This part fastens a small steel clip to the back of a gloved finger.

- The clip's foot lies on the cloth. It is 10 mm wide and 1 mm thick, and flat for 9 mm between two upright legs.
- In the middle of that flat is a round-ended opening, 5 mm along the finger and 3.6 mm across.
- An air tube crosses above; its underside is at least 5.7 mm over the cloth.
- The finger is 23 mm wide, and its back falls away by about 1 mm at 7 mm from the centreline.
- Two bellows push on the clip from opposite ends with about 24 N each and nearly cancel. Allow 5 N in any direction for tugs when the glove is put on.
- The part is fitted at a sewing bench while the glove lies open, and must keep the clip from sliding both then and in use.
- It meets sweat and bare fingers.
- 40,000 a year.

The clip has to be held down and kept in place without a hard edge on the finger. A soft saddle over the foot does both. I mould it in TPU, which a needle and thread don't crack, in a plain open-and-shut mould.

It is 9 mm long and fills the flat between the legs. The width is 17 mm: a 10.2 mm channel clears the foot, and a 3.4 mm skirt on each side takes the stitches. The skirts reach 0.45 mm below the foot, because the finger's back falls away there; the thread draws the cloth up the rest.

Three 1 mm holes a side, 2.4 mm apart, set the stitches. A key on the underside is 0.1 mm larger all round than the clip's opening, so it presses in and holds the clip while it is sewn. It stops 0.1 mm short of the cloth. The roof is 0.9 mm thick with rounded edges, well below the tube.

CAD program (CadQuery, mm):

```python
"""Stub pad. X runs along the finger from the middle of one leg's thickness, so the middle of the flat is at X = 6; Z is up from the cloth."""

import cadquery as cq

CLIP_T, CLIP_BEND, CLIP_W = 1.0, 1.0, 10
CLIP_SLOT = 3.6
SPAN = {"Long": 27, "Short": 21, "Stub": 12, "Single": 6.5}     # from one bellows to the next
FOOT = {"Single": 9, "Tip": 13}      # of other sizes of clip, which have only one leg
PAD_W, PAD_T, PAD_SKIRT, PAD_GAP, PAD_PLAY = 17, 0.9, 0.45, 1.5, 0.1
PAD_TOE = {"Single": 0, "Tip": 1}      # how far the pads of those one-legged clips reach beyond the foot
PAD_HOLE, PAD_PITCH, PAD_GRIP = 1, 2.4, 0.1      # for the stitches, and the key's grip in the foot, a side


def pad_ends(size):
    """Where a pad begins and ends along its clip's foot."""
    return PAD_GAP, FOOT[size] + PAD_TOE[size] if size in FOOT else SPAN[size] - PAD_GAP


def clip_slot(size):
    """The middle of the opening in a clip's foot, and the distance between the centres of its ends."""
    start, end = CLIP_T / 2 + CLIP_BEND + 2, FOOT[size] - 1.9 if size in FOOT else SPAN[size] - CLIP_T / 2 - CLIP_BEND - 2
    return (start + end) / 2, round(end - start - CLIP_SLOT, 1)


def slot_plan(size, play=0.0):
    middle, run = clip_slot(size)
    width = CLIP_SLOT - 2 * play
    plan = cq.Workplane("XY").center(middle, 0)
    return plan.slot2D(run + width, width) if run else plan.circle(width / 2)


size = "Stub"

(start, end), key = pad_ends(size), slot_plan(size, -PAD_GRIP)
middle = (start + end) / 2
base = cq.Workplane("XY", origin=(middle, 0, -PAD_SKIRT))

part = (
    base.box(end - start, PAD_W, PAD_SKIRT + CLIP_T + PAD_T, centered=(True, True, False))
    .edges("|Z").fillet(1)
    .faces(">Z").edges().fillet(0.5)
    .cut(base.box(end, CLIP_W + 2 * PAD_PLAY, PAD_SKIRT + CLIP_T, centered=(True, True, False)))
    .faces(">Z").workplane(origin=(middle, 0, 0))
    .rarray(PAD_PITCH, (PAD_W + CLIP_W) / 2, int((end - start) / PAD_PITCH), 2)
    .hole(PAD_HOLE)
    .union(key.extrude(CLIP_T - PAD_PLAY).translate((0, 0, PAD_PLAY)))
)

result = part
```
